The hind paw of a toy cat is a hollow shell split along its middle plane, and this is the outer half of the left one, 100,000 a year. From the knee axis on that plane, a free roller 16 mm across and 8.6 mm wide over its hub turns on a 2 × 28 mm pin 27 mm ahead and 44 mm below; the thigh, 23.4 mm deep and leaning 24° back going down, ends 7 mm past the knee, has a slot 14.4 mm deep reaching 6 mm to each side, and two 4.8 mm posts cross that slot at the knee and 10 mm up the thigh. The inner half has screw seats 2 mm beyond the plane at (26 ahead, 6.7 below) and (3.2 behind, 20.5 below), a toe cap hooks in 41 mm ahead, 39 to 44 mm below and up to 10.8 mm out, and a child may pull the paw along the leg with 90 N.

This half has to look like a paw and hold a roller, a toe cap and the thigh. I mould it in ABS with 1.6 mm walls, drawn square to the split so that every boss lies in the draw.

A flat neck, 14 mm deep and 5.8 mm thick in this half, rises into the thigh's slot at 24°. The posts pass through two 5.2 mm holes in it. Of the 90 N pull this half takes 45 N, which over two posts and a 1.36 mm wall is 3.4 MPa. The knee needs no screw of its own, and a curved saddle clears the thigh's end.

The roller's pin sits in a blind boss that ends 4.5 mm from the split, which leaves the roller 0.2 mm of play on this side. The seat is 2.14 mm wide, easy on the pin, so the halves close without force. Two posts with pilots reach 2 mm across the split into the inner half's seats and locate it.

The sole is open for the roller, and the front wall for the toe cap's hook. A raised disc 21 mm across and a small sunk triangle decorate the outside. A solid disc would be 3.3 mm thick at its middle, twice the wall, show a sink mark and take about four times as long to cool. So it has a pocket 17 mm across from the inside, along the draw, whose floor follows the disc's face 1.6 mm under it. That leaves a rim 2 mm wide round the pocket.

The part in CadQuery (millimetres):

```python
"""Left outer shin."""

import math
import cadquery as cq

WALL = 1.6
DRAFT, BOSS_DRAFT = 0.7, 0.55
PILOT_D, PILOT_DEEP = 1.8, 7.5
POST_D = 4.8
PIN_D, PIN_L, PIN_BOSS = 2, 28, 4.2  # ISO 2338 pins
HIP_Z = 84
THIGH = 35  # shoulder to elbow, hip to knee
KNEE_BEND = 24
LINK_END = -42
LINK = [(11.7, LINK_END, 4.2), (12.9, -18), (12.9, 12.9, 12.5)]
LEG_SCREWS = [-THIGH, -THIGH + 10]
LOWER_ROWS = [(-47.5, -48.5, -4, 18.4), (-43, -49.5, 0.6, 20), (-36, -48.3, 4.6, 20), (-26, -45.3, 8, 18.6), (-16, -40.6, 8.7, 16.2), (-6, -32.6, 8, 13), (5, -21, 6, 9.6)]  # z, front, back, half width
LOWER_FULL, SOLE_Z, LOWER_PEAK = 2.4, -46.5, (-21.5, 3.2)
TOE_NOTCH = [(-50, -31.4), (-42.3, -36, 6), (-41.2, SOLE_Z)]
HOOK_X = 10.8
HOOK_TOP = -39
STUMP_HALF, STUMP_X, STUMP_TOP = 7, 5.8, 15  # the lower leg's neck inside the link
LOWER_DISC, LOWER_DISC_D, LOWER_DISC_X = (-21, -34.5), 21, 21.6
LOWER_DISC_CORE = 17  # across the pocket behind the disc
LOWER_MARK = [(-6.5, -18.5), (-3.3, -12.5), (-9.7, -12.5)]
LOWER_SCREWS, LOWER_SEAT = [(-26, -6.7), (3.2, -20.5)], -2
WHEEL_W, AXLE_Y = 8, -27
ROLLER_D = 16
KNEE_Z = HIP_Z - THIGH * math.cos(math.radians(KNEE_BEND))
ROLLER_AXLE = (AXLE_Y, ROLLER_D / 2 - KNEE_Z)


def sin(angle):
    return math.sin(math.radians(angle))


def cos(angle):
    return math.cos(math.radians(angle))


def tan(angle):
    return math.tan(math.radians(angle))


def turned(point, angle):
    """A point (u, v) or corner (u, v, radius) turned about the origin."""
    u, v, *radius = point
    return (u * cos(angle) - v * sin(angle), u * sin(angle) + v * cos(angle), *radius)


def both_sides(half):
    """A symmetric outline from its right half, listed upward."""
    return [*half, *((-u, *rest) for u, *rest in reversed(half) if u)]


def oblong(u0, u1, v0, v1, radius=0):
    return [(u0, v0, radius), (u1, v0, radius), (u1, v1, radius), (u0, v1, radius)]


def outline(plane, corners, grow=0):
    """A closed wire through corners (u, v) or (u, v, radius), listed anticlockwise and moved out by grow."""
    points = [cq.Vector(*c[:2]) for c in corners]
    sketch = cq.Workplane(plane)
    for k, corner in enumerate(corners):
        come = (points[k] - points[k - 1]).normalized()
        go = (points[(k + 1) % len(points)] - points[k]).normalized()
        bend = math.atan2(come.cross(go).z, come.dot(go))
        out = cq.Vector(come.y + go.y, -come.x - go.x).normalized()
        apex = points[k] + out * (grow / math.cos(bend / 2))
        run = [apex]
        if len(corner) > 2 and corner[2]:
            radius = max(corner[2] + grow * math.copysign(1, bend), 0.15)
            leg = radius * math.tan(abs(bend) / 2)
            crown = apex - out * math.copysign(radius / math.cos(bend / 2) - radius, bend)
            run = [apex - come * leg, crown, apex + go * leg]
        sketch = sketch.lineTo(run[0].x, run[0].y) if k else sketch.moveTo(run[0].x, run[0].y)
        if len(run) > 1:
            sketch = sketch.threePointArc(run[1], run[2])
    return sketch.close()


def prism(corners, tip, root, draft=DRAFT, grow=0):
    """An outline drawn along x: true to size at its tip, wider by the draft at its root."""
    ends = [(tip, grow), (root, grow + abs(root - tip) * tan(draft))]
    wires = [outline(cq.Plane.named("YZ", (x, 0, 0)), corners, g).val() for x, g in ends]
    return cq.Workplane(obj=cq.Solid.makeLoft(wires, True))


def peg(d, at, tip, root, draft=DRAFT):
    """A round boss or core pin along x: d across at its tip, wider by the draft at its root."""
    start, way, length = cq.Vector(tip, *at), cq.Vector(math.copysign(1, root - tip), 0, 0), abs(root - tip)
    if draft:
        return cq.Workplane(obj=cq.Solid.makeCone(d / 2, d / 2 + length * tan(draft), length, start, way))
    return cq.Workplane(obj=cq.Solid.makeCylinder(d / 2, length, start, way))


def block(x0, x1, y0, y1, z0, z1):
    return cq.Workplane("XY", origin=(x0, y0, z0)).box(x1 - x0, y1 - y0, z1 - z0, centered=False)


def quadrant(a, b, n, steps):
    """Evenly spaced points from (a, 0) to (0, b) on an oval of fullness n (2 is an ellipse), the last left off."""
    fine = [(a * abs(cos(k * 0.3)) ** (2 / n), b * sin(k * 0.3) ** (2 / n)) for k in range(301)]
    run = [0]
    for p, q in zip(fine, fine[1:]):
        run.append(run[-1] + math.dist(p, q))
    points, i = [], 0
    for k in range(steps):
        place = run[-1] * k / steps
        while run[i + 1] <= place:
            i += 1
        share = (place - run[i]) / (run[i + 1] - run[i])
        points.append(tuple(p + (q - p) * share for p, q in zip(fine[i], fine[i + 1])))
    return points


def oval(z, x0, x1, y0, y1, n, seam):
    """A smooth closed section; n is its fullness."""
    x, y, half, high = (x0 + x1) / 2, (y0 + y1) / 2, (x1 - x0) / 2, (y1 - y0) / 2
    upper = quadrant(half, high, n, 6)
    right = [(0, -high), *((a, -b) for a, b in upper[:0:-1]), *upper, (0, high)]
    points = [(x + a, y + b) for a, b in both_sides(right)]
    return (
        cq.Workplane("XY", origin=(0, 0, z))
        .spline(points[seam:] + points[:seam], periodic=True, parameters=list(range(len(points) + 1)), makeWire=True)
        .val()
    )


def flowing(rows, count):
    """Rows at even steps on curves that pass through the given rows and never overshoot them."""
    steps = [math.hypot(b[0] - a[0], max(abs(v - u) for u, v in zip(a[1:], b[1:]))) for a, b in zip(rows, rows[1:])]
    rates = [[(v - u) / h for u, v in zip(a, b)] for a, b, h in zip(rows, rows[1:], steps)]
    slopes = [rates[0], *([2 * p * q / (p + q) if p * q > 0 else 0 for p, q in zip(a, b)] for a, b in zip(rates, rates[1:])), rates[-1]]
    out = []
    for i in range(count):
        s, k = i * sum(steps) / (count - 1), 0
        while k < len(steps) - 1 and s > steps[k]:
            s, k = s - steps[k], k + 1
        t, h = s / steps[k], steps[k]
        out.append([(1 + 2 * t) * (1 - t) ** 2 * a + t * (1 - t) ** 2 * h * p + t * t * (3 - 2 * t) * b + t * t * (t - 1) * h * q
                    for a, b, p, q in zip(rows[k], rows[k + 1], slopes[k], slopes[k + 1])])
    return out


def inward(rows, wall):
    """Rows (place, low, high, low, high) moved in by a wall, square to their slope."""
    out = []
    for k, row in enumerate(rows):
        a, b = rows[max(k - 1, 0)], rows[min(k + 1, len(rows) - 1)]
        out.append((row[0], *(row[i] + wall * math.hypot(1, (b[i] - a[i]) / (b[0] - a[0])) * (1 if i % 2 else -1) for i in range(1, 5))))
    return out


def post(at, tip, root):
    return peg(POST_D, at, tip, root, BOSS_DRAFT)


def pilot(at, tip, deep=PILOT_DEEP):
    return peg(PILOT_D + 0.08 - 2 * deep * tan(BOSS_DRAFT), at, tip + deep, tip - 0.5, BOSS_DRAFT)


def pin_seat(at, mouth):
    """A blind seat for one end of a steel pin, drafted from the seat to its mouth."""
    d, floor, land = PIN_D + 0.14, PIN_L / 2 + 0.15, PIN_L / 2 - 2.6
    return peg(d, at, floor, land, 0).union(peg(d, at, land, mouth - 1))


def lower_skin(wall=0):
    rows = inward([(z, -half, half, front, back) for z, front, back, half in LOWER_ROWS], wall)
    return cq.Workplane(obj=cq.Solid.makeLoft([oval(*row, LOWER_FULL, 18) for row in flowing(rows, 18)]))


def lower_profile(bend):
    """The side view that trims the skin: toe notch, sole, the saddle for the link, and the peak."""
    half, low = LINK[0][0] + 1.1, LINK_END + THIGH - 0.9
    saddle = [turned(corner, bend) for corner in ((half, low, 5), (-half, low, 5), (-half - 0.3, -2.5, 2))]
    return [(-60, TOE_NOTCH[0][1]), *TOE_NOTCH, (25, SOLE_Z), (25, 0), turned((half, 3), bend), *saddle, (*LOWER_PEAK, 3), (-60, LOWER_PEAK[1])]


def stump(bend, wall=0):
    corners = oblong(-STUMP_HALF, STUMP_HALF, -11 - 2 * wall, STUMP_TOP, 2)
    # its lower rear corner is cut back, so that it stands out less behind the calf
    corners[1:2] = [(-2, -11 - 2 * wall), (STUMP_HALF, -8, 2)]
    return prism([turned(corner, bend) for corner in corners], STUMP_X - wall, -1, grow=-wall + wall * tan(DRAFT))


def lower_body(wall=0):
    return (
        lower_skin(wall)
        .intersect(prism(lower_profile(KNEE_BEND), 25, -1, grow=-wall - 25 * tan(DRAFT)))
        .union(stump(KNEE_BEND, wall * 0.85))
    )


# the outer shell with its disc and mark
lens = outline(
    cq.Plane(origin=(0, *LOWER_DISC), xDir=(0, 0, -1), normal=(0, -1, 0)),
    [(0, 15), (LOWER_DISC_D / 2 + 0.4, 15), (LOWER_DISC_D / 2, LOWER_DISC_X - 2, 1.2), (5, LOWER_DISC_X, 12), (0, LOWER_DISC_X)],
).revolve(360, (0, 0), (0, 1))
half = lower_body().union(lens).cut(prism(LOWER_MARK, 8, 22).cut(lower_skin(0.6)))
half = half.cut(lower_body(WALL)).cut(block(-30, 0, -70, 30, -70, 30))

# a pocket keeps the disc as thin as the wall
half = half.cut(peg(LOWER_DISC_CORE, LOWER_DISC, LOWER_DISC_X, 15).intersect(lens.translate((-WALL, 0, 0))))

# holes on the seam: for the roller and the toe cap's hooks
notch_y = TOE_NOTCH[-1][0]
half = half.cut(peg(ROLLER_D + 1.4, ROLLER_AXLE, WHEEL_W / 2 + 0.6, -1, 3).intersect(block(-30, 30, -60, 30, -70, SOLE_Z + 5)))
half = half.cut(prism(oblong(notch_y - 1.5, notch_y + 3, SOLE_Z + WALL + 0.6, HOOK_TOP + 0.2), HOOK_X + 0.15, -1, 3))

# the pin's boss and the screw posts, trimmed where they run into the curved wall
bearing_x = WHEEL_W / 2 + 0.5
trim = lower_skin(WALL / 2)
for feature in [peg(PIN_BOSS, ROLLER_AXLE, bearing_x, 22, 1), *(post(at, LOWER_SEAT, 22) for at in LOWER_SCREWS)]:
    half = half.union(feature.intersect(trim))

half = half.cut(pin_seat(ROLLER_AXLE, bearing_x))
for at in LOWER_SCREWS:
    half = half.cut(pilot(at, LOWER_SEAT))
for z in LEG_SCREWS:
    half = half.cut(peg(POST_D + 0.4, turned((0, z + THIGH), KNEE_BEND), STUMP_X + 0.5, 3, 0))

result = half
```
